Each wheel axle of a sewer inspection crawler leaves the hull through a part that holds its outer bearing and its seals. Distances count outward from the hull's side. The hull offers a 38 mm hole through its 8 mm wall, with six blind M4 threads on a 47 mm circle. The bearing, 15 x 32 x 9, lies from −7.5 to +1.5 mm. Two shaft seals, 17 x 30 x 7, run on a track that reaches from 4.3 to 21 mm. A guard turning with the axle has a skirt of 36.8 mm bore from 15 mm outward, and its closed face lies at 21 mm.

The bearing passes on up to 1.1 kN radially and 200 N outward. Outside are sewage and grit, to 10 m of water; inside is dry gas at 1 bar. 120 are needed a year.

The bearing, both seals and the hull's hole share one axis, so I turn it from both ends in 303 stainless, which stands sewage without a coating.

A 37.96 mm spigot centres the boss in the hull and carries a 1.5 mm O-ring. The bearing sits inside that spigot, with 1.9 mm of wall left under the O-ring's groove. A 3 mm web with a 23 mm bore stops it from moving outward, so the thrust does not rest on the press fit.

The seal bore is 15.5 mm deep: two 7 mm seals, 1 mm between them and 0.5 mm at the mouth. Its barrel is 36 mm across, which leaves 3 mm of wall and a 0.4 mm gap to the guard's skirt. It ends at 20 mm, 1 mm short of the guard's face.

The 56 mm flange is 6 mm thick. Cap screws on the 47 mm circle clear the barrel's root by 1 mm.

The model, in FreeCAD:

```python
"""Axle boss. Carries the outer bearing and both seals; z = 0 lies on the hull's side."""

import math
import FreeCAD as App
import Part
from FreeCAD import Vector

CLEAR = {1.6: 1.8, 2: 2.4, 2.5: 2.9, 3: 3.4, 4: 4.5, 5: 5.5, 6: 6.6, 8: 9}
LEAD_IN = 0.5
SLIP = 0.04
SNUG = 0.01
GROOVE = {1: (0.8, 1.4), 1.5: (1.15, 2.1), 2: (1.55, 2.7)}  # O-ring cord: depth and width of its groove
HULL_HALF = 55
B6002 = (15, 32, 9)
AXLE_SEAL = (17, 30, 7)
BOSS_SEAT, BOSS_IN, BOSS_OUT, BOSS_D = 38, 47.5, 75, 36  # 150 over the axle bosses
BOSS_FLANGE, BOSS_FLANGE_T, BOSS_SCREWS, BOSS_CIRCLE = 56, 6, 6, 47
SEAL_XS = (59.5, 67.5)
DOWN = Vector(0, 0, -1)


def polar(r, degrees):
    return r * math.cos(math.radians(degrees)), r * math.sin(math.radians(degrees))


def circle_of(d, count, start=0):
    return [polar(d / 2, start + 360 * k / count) for k in range(count)]


def on_top(points, z):
    return [Vector(x, y, z) for x, y in points]


def outline(points):
    """A polygon in the XZ plane; a third number rounds that corner, or chamfers it if it is negative."""
    corners = [Vector(p[0], 0, p[1]) for p in points]
    bends = []
    for k, p in enumerate(points):
        corner = corners[k]
        if len(p) == 2:
            bends.append((corner, corner, None))
            continue
        size = p[2]
        before = (corners[k - 1] - corner).normalize()
        after = (corners[(k + 1) % len(corners)] - corner).normalize()
        half = before.getAngle(after) / 2
        reach = size / math.tan(half) if size > 0 else -size
        start, end = corner + before * reach, corner + after * reach
        if size > 0:
            middle = corner + (before + after).normalize() * (size / math.sin(half) - size)
            bends.append((start, end, Part.Arc(start, middle, end).toShape()))
        else:
            bends.append((start, end, Part.LineSegment(start, end).toShape()))
    edges = []
    for k, (start, end, bend) in enumerate(bends):
        edges.append(Part.LineSegment(bends[k - 1][1], start).toShape())
        if bend:
            edges.append(bend)
    return Part.Face(Part.Wire(edges))


def turned(*points):
    """A round piece from the (diameter, z) corners of half its section."""
    section = outline([(p[0] / 2, *p[1:]) for p in points])
    return section.revolve(Vector(0, 0, 0), Vector(0, 0, 1), 360)


def drill(shape, places, d, depth):
    return shape.cut([Part.makeCylinder(d / 2, depth, place, DOWN) for place in places])


def ring_groove(d, z, cord, gap=SLIP):
    """Corners of an O-ring's groove about z, on a shaft that enters the bore d."""
    depth, width = GROOVE[cord]
    face, root = d - gap, d - 2 * depth
    return [(face, z - width / 2), (root, z - width / 2), (root, z + width / 2), (face, z + width / 2)]


inner, outer = BOSS_IN - HULL_HALF, BOSS_OUT - HULL_HALF
boss = turned((B6002[1] - SNUG, inner, -LEAD_IN), (BOSS_SEAT - SLIP, inner, -LEAD_IN), *ring_groove(BOSS_SEAT, inner / 2, 1.5), (BOSS_SEAT - SLIP, 0), (BOSS_FLANGE, 0, -0.3),
              (BOSS_FLANGE, BOSS_FLANGE_T, -LEAD_IN), (BOSS_D, BOSS_FLANGE_T, 1), (BOSS_D, outer, -1), (AXLE_SEAL[1], outer, -LEAD_IN), (AXLE_SEAL[1], SEAL_XS[0] - HULL_HALF),
              (23, SEAL_XS[0] - HULL_HALF), (23, inner + B6002[2]), (B6002[1] - SNUG, inner + B6002[2]))
boss = drill(boss, on_top(circle_of(BOSS_CIRCLE, BOSS_SCREWS, 30), BOSS_FLANGE_T), CLEAR[4], BOSS_FLANGE_T)

result = boss
Part.show(result)
```
